A mower's sliding shoe is bent from 5 mm steel and needs a stiffener along its inside, fore and aft. Datum is the inside of the flat sole, at the cutter bar's rear edge.

The sole runs forward from there. The sheet's inside faces would meet 278.5 mm forward, where it turns up by 34 degrees with an inside radius of 200 mm. The slope is then straight up to 174 mm from that point, where the sheet begins to bend up again. At the datum the stiffener joins an upright 10 mm hanger. A cross rib meets it 125 mm forward.

The bar covers the first 90 mm, with its underside 30 mm above the sole. Nuts under it reach down to 12 mm above the sole. They stand 35 mm to each side of the stiffener's middle and are 21 mm across.

A bump can push up with 2.6 kN as far as 90 mm ahead of the rib. Mud and stones; 20 a year.

A plate on edge is stiff for its weight and fits between the nuts. At 10 mm thick it leaves about 20 mm to each of them. It is laser-cut from S355, with its lower edge following the sole and the 200 mm curve, so it welds on without gaps.

Over the sole it is 25 mm high, which leaves 5 mm under the bar. It runs from the hanger forward and up the slope, where it tapers to 10 mm and ends in a rounded corner.

The bump bends the shoe ahead of the rib with 2.6 kN x 90 mm = 234 N m. The plate alone has 10 x 25² / 6 = 1,042 mm³ and would see 225 MPa. Welded to the sheet, it works together with it: with 100 mm of the sole's width counted, the modulus is about 2,290 mm³ and the stress 102 MPa.

The model, in OpenSCAD:

```openscad
// Shoe spine, drawn flat: x points aft and y up, and the brief's datum is at (-310, -169). In the sizes below, y is aft and w is up.

$fn = 360;

SHOE_T = 5;
SHOE_LINE = [[-838, 182], [-822, 52, 30], [-755, -62, 100], [-590, -174, 200], [-285, -174, 30], [-250, -163]];  // [y, w, radius]
SHOE_RIB_T = 10;
SHOE_SPINE_H = 25;
BAR_Y = [-400, -310];

function xy(p) = [p[0], p[1]];
function unit(v) = v / norm(v);

// The points of a corner p between the points before and after it, rounded to radius r.
function fillet(before, p, after, r) =
    let (
        a = unit(before - p),
        b = unit(after - p),
        half = acos(a * b) / 2,
        centre = p + unit(a + b) * r / sin(half),
        start = p + a * r / tan(half) - centre,
        turn = sign(cross(-a, b)) * (180 - 2 * half),
        n = ceil($fn * abs(turn) / 360)
    )
    [for (i = [0:n])
        let (t = turn * i / n)
        centre + [start[0] * cos(t) - start[1] * sin(t), start[0] * sin(t) + start[1] * cos(t)]];

// An outline from its corners, [x, y] or [x, y, radius].
module outline(corners) {
    n = len(corners);
    polygon([for (k = [0:n - 1])
        let (c = corners[k], p = xy(c))
        each len(c) < 3
            ? [p]
            : fillet(xy(corners[(k + n - 1) % n]), p, xy(corners[(k + 1) % n]), c[2])]);
}

// A point on a face of the shoe, from its front corner: y points to the heel, and z into the shoe.
function on_shoe_face(k, y, z) =
    let (
        front = xy(SHOE_LINE[k]),
        along = unit(xy(SHOE_LINE[k + 1]) - front)
    )
    front + y * along + z * [-along[1], along[0]];

SHOE_FLOOR = SHOE_LINE[3][1] + SHOE_T;

slope = atan2(SHOE_LINE[2][1] - SHOE_LINE[3][1], SHOE_LINE[3][0] - SHOE_LINE[2][0]);
y = SHOE_LINE[3][0];
r = SHOE_LINE[3][2];
top = SHOE_FLOOR + SHOE_SPINE_H;
foot = on_shoe_face(2, 40, SHOE_T);
nose = on_shoe_face(2, 40, SHOE_T + 10);
corner = y + SHOE_T * tan(slope / 2);

linear_extrude(SHOE_RIB_T)
    outline([
        foot,
        [corner, SHOE_FLOOR, r],
        [BAR_Y[1], SHOE_FLOOR],
        [BAR_Y[1], top],
        [y + 10, top, r],
        [nose[0], nose[1], 5]
    ]);
```
